- Joins the tops of two frame uprights at the back of a countertop rice machine, and carries the lid's two hinge posts.
- Datum: x from the machine's middle, y rearward, z up from the counter.
- Uprights: rear faces at y 283, x ±100 to ±128, z 256 to 384; M4 threads at x ±110, z 268 and 375.
- Hinge posts: 4 mm flats, inner faces at x ±153, from z 395 up; M4 screws from outside at y 276, z 403 and 445.
- Rear cover: M4 screws from behind at x ±117, z 396; its bosses end at y 286.
- Turning gears under a guard reach through this plane within x ±85, up to z 281.
- A 6.5 mm lid cable passes at x −98, z 425; its 13 mm bushing ends at y 289.
- A foam pad, 170 wide, is bonded to the front, z 345 to 455.
- Worst load: 30 N pushed rearward on the open lid at z 1,000.
- At the ends, room runs forward to y 258. 2,000 a year.

The posts want faces that look sideways, the uprights one that looks forward. One folded sheet gives both: a 3 mm plate 306 mm wide and 200 mm high, with each side folded 22 mm forward. The folds' outer faces lie at x ±153, right where the posts stand.

The folds also carry the load. Each post brings 15 N × 615 mm = 9.2 N m into the leg beside the opening. With its fold that leg sees about 23 MPa; as a flat strip it would see over 100 MPa and sway.

The opening for the gears is 190 mm wide, runs up to z 402 and is open below. A bar 54 mm high is left above it, which takes the foam pad and a 24 mm hole for the lid's cable.

Post and cover screws go into self-clinching nuts in 5.4 mm holes, since nobody can hold a nut there. The holes in the folds lie close to the bends, so they are reamed after folding. Laser and press brake need no tool at this volume.

The model, in CadQuery:

```python
"""Rear rail."""

import cadquery as cq

BUSHING_X = 98
BUSHING_Z = 425
HINGE_X = 155
POST_T = 4
POST_SCREWS = [(276, 403), (276, 445)]
COVER_SCREWS = [(side * 117, 396) for side in (-1, 1)]
FRAME_T = 3
UPRIGHT_BACK = 283
RAIL_Z = (256, 456)
RAIL_SCREWS = [(side * 110, z) for side in (-1, 1) for z in (268, 375)]
M4 = 4
CLEAR = {M4: 4.5}
CLINCH = 5.4
FLANGE = 22

t, face, half, (z0, z1) = FRAME_T, UPRIGHT_BACK + FRAME_T, HINGE_X - POST_T / 2, RAIL_Z

# the folded channel, inside radius t
inside = (
    cq.Workplane("XY", origin=(0, face - FLANGE, z0))
    .box(2 * (half - t), FLANGE - t, z1 - z0, centered=(True, False, False))
    .edges("|Z and >Y")
    .fillet(t)
)
rail = (
    cq.Workplane("XY", origin=(0, face - FLANGE, z0))
    .box(2 * half, FLANGE, z1 - z0, centered=(True, False, False))
    .edges("|Z and >Y")
    .fillet(2 * t)
    .cut(inside)
)

# holes through the back, (x, z)
rail = (
    rail.copyWorkplane(cq.Workplane("XZ", origin=(0, face, 0)))
    .pushPoints(RAIL_SCREWS)
    .circle(CLEAR[M4] / 2)
    .cutBlind(t)
    .pushPoints(COVER_SCREWS)
    .circle(CLINCH / 2)
    .cutBlind(t)
    .pushPoints([(-BUSHING_X, BUSHING_Z)])
    .circle(24 / 2)
    .cutBlind(t)
)

# the opening, out through the lower edge
opening = (
    cq.Workplane("XY", origin=(0, UPRIGHT_BACK - 1, z0 - 20))
    .box(2 * 95, t + 2, 402 - (z0 - 20), centered=(True, False, False))
    .edges("|Y")
    .fillet(15)
)

# holes through both flanges, (y, z)
post_holes = cq.Workplane("YZ").pushPoints(POST_SCREWS).circle(CLINCH / 2).extrude(160, both=True)

result = rail.cut(opening).cut(post_holes)
```
